This is the fixed half of a pneumatic slide, 1,500 a year, indoors on oil-free air, proof 1.2 MPa. With lengths from its front end and heights from the machine plate, it guides two 12 mm pistons 20 mm apart at height 9.5, holds their covers (13.8 mm flanges, outer faces at 2.9 and 67.9) behind 14 mm circlips, and carries a 16.6 mm wide rail at height 18 on M4 screws at 6 and 31 and 3 mm pins at 23 and 45, each taking 690 N. It bolts down centrally at 15 and 55, M5 from below or M4 from above, with 4 mm dowels 20 left; M5 ports and a stop block (two M4 at 7.3) go left, a stop bracket (four M4, central and 20 left) at 70, both at heights 5 and 14, 4 mm round switches right, and table parts pass above height 18.3 within 18 mm of the centre and above 20 beyond.

Two long bores and two switch grooves run the same way, so a 6063-T6 extrusion gives them all in rough form. The ends and faces are then machined, the bores honed and the whole hard anodised, because the seals run without oiled air.

Height 18 leaves 2.5 mm above each 12 mm bore. The bores' thinnest wall under pressure is 1.5 mm, beside the M5 mounting holes: 1.2 × 6 / 1.5 = 4.8 MPa. Only 1.1 mm parts the rear port's thread from the tap drill holes for the bracket, but the port is narrower: 1.2 × 2.5 / 1.1 = 2.7 MPa. The M5 core holes run right through, so an M4 bolt can also pass from above.

From each port a 1.8 mm drilling crosses the first bore and the web into the second, so one fitting feeds both. The last 11.5 mm of each bore opens to 13 mm, which lets the piston seals pass the rear drilling without touching its edges. Conical lead-ins start every seal seat.

The pins stand 5 mm deep in reamed holes and bear on 4.4 mm between the chamfers: 690 / (3 × 4.4) = 52 MPa on average.

CAD program (CadQuery, mm):

```python
"""Body."""

import math
import cadquery as cq

WIDTH = 50
LEAD = 0.3
EDGE_R = 0.5  # corners of the extrusions
POINT = 140  # drill point angle
PITCH = {3: 0.5, 4: 0.7, 5: 0.8, 8: 1}
M4_CLEAR = 4.3
DOWEL_D, DOWEL_SLOT_L, DOWEL_DEPTH = 4, 5, 3  # for ISO 2338 pins
REAM_STOCK, REAM_ROOM = 0.2, 0.55  # a reamed hole's pilot is so much narrower and deeper
RECESS = 1  # seat of the stop block
RECESS_PLAY = 0.1
BODY_L, BODY_H = 70, 19.5
RAIL_SEAT, RAIL_SEAT_W = 18, 37
BAND_Y, BAND_W, BAND_DEPTH = 10, 9, 0.5  # relief bands in the mounting face
SENSOR_Z, SENSOR_D, SENSOR_IN, SENSOR_SLIT, SENSOR_BLEND = (6.5, 12.5), 4.2, 3.5, 3.1, 1  # keyhole grooves for 4 mm round magnetic switches
BORE, BORE_Y, BORE_Z = 12, (-10, 10), 9.5
MOUTH_D, FRONT_MOUTH, REAR_MOUTH = 14, 9.8, 3.3  # seats of the covers
RELIEF_D, RELIEF_L = 13, 11.5  # the bores are wider past the rear port, so that the piston seals go in clear of its edges
SEAL_LEAD_R, SEAL_LEAD_L = 0.4, 0.7  # 30 degree lead-in for the seals
RING_GROOVE_D, RING_GROOVE_W = 14.6, 1.1  # DIN 472 groove for a 14 mm bore
FRONT_RING, REAR_RING = 1.8, 1  # from each end face to its groove
MOUNT_X, MOUNT_THREAD = (15, 55), 10  # M5 from below; the core hole passes an M4 bolt from above
DOWEL_Y = -20
RAIL_SCREW_X = (6, 31)
RAIL_CBORE_D, RAIL_CBORE_DEPTH = 8, 4.4
PIN_X, PIN_D, PIN_L = (23, 45), 3, 10  # ISO 2338 m6 pins in H7 holes line the centre rail up with the bores
PORT_X, PORT_THREAD = (20.5, 60), 5  # M5x0.8 ports: the front one retracts, the rear one extends
PASSAGE_D = 1.8  # drilled on from each port through the first bore into the second; 1.3 is too fine for its depth
PASSAGE_END = BORE_Y[1] - BORE / 2 + 0.3
FIXING_Z = (5, 14)  # M4 holes in the rear face and for the stop block
REAR_HOLE_Y, REAR_THREAD = (-20, 0), 6.7
KIT_T = 11
SIDE_SEAT_Y = -WIDTH / 2 + RECESS
BLOCK_X = 1.8
BLOCK_THREAD = 6
UP = (0, 0, 1)
DOWN = (0, 0, -1)
FRONT = (-1, 0, 0)
REAR = (1, 0, 0)
PORT_SIDE = (0, -1, 0)


def cut_holes(part, way, points, *tools):
    """Cut each tool at each point of a face that looks that way."""
    for tool in tools:
        for p in points:
            place = cq.Plane(origin=p, normal=way).location
            part = part.cut(cq.Workplane(obj=tool.val().moved(place)))
    return part


def point_length(d):
    return d / 2 / math.tan(math.radians(POINT / 2))


def core_depth(size, thread):
    """How deep the tap drill goes for a blind thread."""
    return thread + 1.5 * PITCH[size] + 0.05


def turned(points):
    """A tool from its half profile, as (radius, height)."""
    return cq.Workplane("XZ").polyline(points).close().revolve(360, (0, 0, 0), (0, 1, 0))


def hole(d, depth, lead=0.0, pointed=False):
    profile = [(0, 0), (d / 2 + lead, 0)]
    if lead:
        profile.append((d / 2, -lead))
    profile.append((d / 2, -depth))
    profile.append((0, -depth - (point_length(d) if pointed else 0)))
    return turned(profile)


def tapped(size, thread, lead=LEAD):
    """A blind thread with its core hole."""
    return hole(size, thread, lead).union(hole(size - PITCH[size], core_depth(size, thread), pointed=True))


def reamed(d, depth, pointed=True):
    """A blind reamed hole with its pilot."""
    return hole(d, depth, LEAD).union(hole(d - REAM_STOCK, depth + REAM_ROOM, pointed=pointed))


def dowel_slot(at, length=DOWEL_SLOT_L, width=DOWEL_D, depth=DOWEL_DEPTH):
    """A short slot along x, with its lead-in."""
    slot = cq.Workplane("XY", origin=at).slot2D(length, width).extrude(depth)
    lead_in = cq.Workplane("XY", origin=at).slot2D(length + 2 * LEAD, width + 2 * LEAD).extrude(LEAD, taper=45)
    return slot.union(lead_in)


def seal_lead_in(d, depth):
    """Where a bore of that diameter begins, so far under the face."""
    return turned([
        (0, -depth),
        (d / 2 + SEAL_LEAD_R, -depth),
        (d / 2, -depth - SEAL_LEAD_L),
        (0, -depth - SEAL_LEAD_L),
    ])


def extrusion():
    groove_y = WIDTH / 2 - SENSOR_IN
    part = (
        cq.Workplane("YZ")
        .pushPoints([(0, BODY_H / 2)])
        .rect(WIDTH, BODY_H)
        .extrude(BODY_L)
        .pushPoints([(0, RAIL_SEAT + BODY_H / 2)])
        .rect(RAIL_SEAT_W, BODY_H)
        .cutBlind(BODY_L)
        .pushPoints([(groove_y, z) for z in SENSOR_Z])
        .circle(SENSOR_D / 2)
        .cutBlind(BODY_L)
        .pushPoints([(groove_y + SENSOR_IN / 2, z) for z in SENSOR_Z])
        .rect(SENSOR_IN, SENSOR_SLIT)
        .cutBlind(BODY_L)
    )
    part = (
        part.edges("|X")
        .filter(lambda e: groove_y + 0.01 < e.Center().y < groove_y + SENSOR_D / 2 - 0.01)
        .fillet(SENSOR_BLEND)
    )
    part = part.edges("|X").filter(lambda e: abs(e.Center().y) > WIDTH / 2 - 0.01).fillet(EDGE_R)
    part = (
        part.edges("|X")
        .filter(lambda e: e.Center().z > BODY_H - 0.01 and abs(e.Center().y) < RAIL_SEAT_W / 2 + 0.01)
        .chamfer(EDGE_R)
    )
    for y in (-BAND_Y, BAND_Y):
        band = (
            cq.Workplane("YZ")
            .polyline([
                (y - BAND_W / 2, 0),
                (y + BAND_W / 2, 0),
                (y + BAND_W / 2 - BAND_DEPTH, BAND_DEPTH),
                (y - BAND_W / 2 + BAND_DEPTH, BAND_DEPTH),
            ])
            .close()
            .extrude(BODY_L)
        )
        part = part.cut(band)
    return part


body = extrusion()

# Cylinder bores, with a mouth, a lead-in and a ring groove at each end
body = cut_holes(body, FRONT, [(0, y, BORE_Z) for y in BORE_Y], hole(BORE, BODY_L))
body = cut_holes(
    body, REAR, [(BODY_L, y, BORE_Z) for y in BORE_Y],
    hole(RELIEF_D, RELIEF_L),
    seal_lead_in(BORE, RELIEF_L),
)
for way, x, mouth, seat, ring in ((FRONT, 0, FRONT_MOUTH, BORE, FRONT_RING), (REAR, BODY_L, REAR_MOUTH, RELIEF_D, REAR_RING)):
    body = cut_holes(
        body, way, [(x, y, BORE_Z) for y in BORE_Y],
        hole(MOUTH_D, mouth, LEAD),
        seal_lead_in(seat, mouth),
        hole(RING_GROOVE_D, RING_GROOVE_W).translate((0, 0, -ring)),
    )

# Mounting face
body = cut_holes(
    body, DOWN, [(x, 0, 0) for x in MOUNT_X],
    hole(5, MOUNT_THREAD, LEAD),
    hole(5 - PITCH[5], RAIL_SEAT),
)
body = cut_holes(
    body, DOWN, [(x, 0, 0) for x in RAIL_SCREW_X],
    hole(M4_CLEAR, RAIL_SEAT),
    hole(RAIL_CBORE_D, RAIL_CBORE_DEPTH, LEAD),
)
body = cut_holes(body, DOWN, [(MOUNT_X[0], DOWEL_Y, 0)], reamed(DOWEL_D, DOWEL_DEPTH))
body = body.cut(dowel_slot((MOUNT_X[1], DOWEL_Y, 0)))

# Rail seat
body = cut_holes(body, UP, [(x, 0, RAIL_SEAT) for x in PIN_X], reamed(PIN_D, PIN_L / 2))

# Port side
body = cut_holes(
    body, PORT_SIDE, [(x, -WIDTH / 2, BORE_Z) for x in PORT_X],
    tapped(5, PORT_THREAD),
    hole(PASSAGE_D, WIDTH / 2 + PASSAGE_END),
)
body = body.cut(
    cq.Workplane("XY")
    .box(KIT_T + RECESS_PLAY, RECESS, BODY_H, centered=(True, False, False))
    .translate((BLOCK_X + KIT_T / 2, SIDE_SEAT_Y - RECESS, 0))
)
body = cut_holes(
    body, PORT_SIDE, [(BLOCK_X + KIT_T / 2, SIDE_SEAT_Y, z) for z in FIXING_Z],
    tapped(4, BLOCK_THREAD),
)

# Rear face
body = cut_holes(
    body, REAR, [(BODY_L, y, z) for y in REAR_HOLE_Y for z in FIXING_Z],
    tapped(4, REAR_THREAD),
)

result = body
```
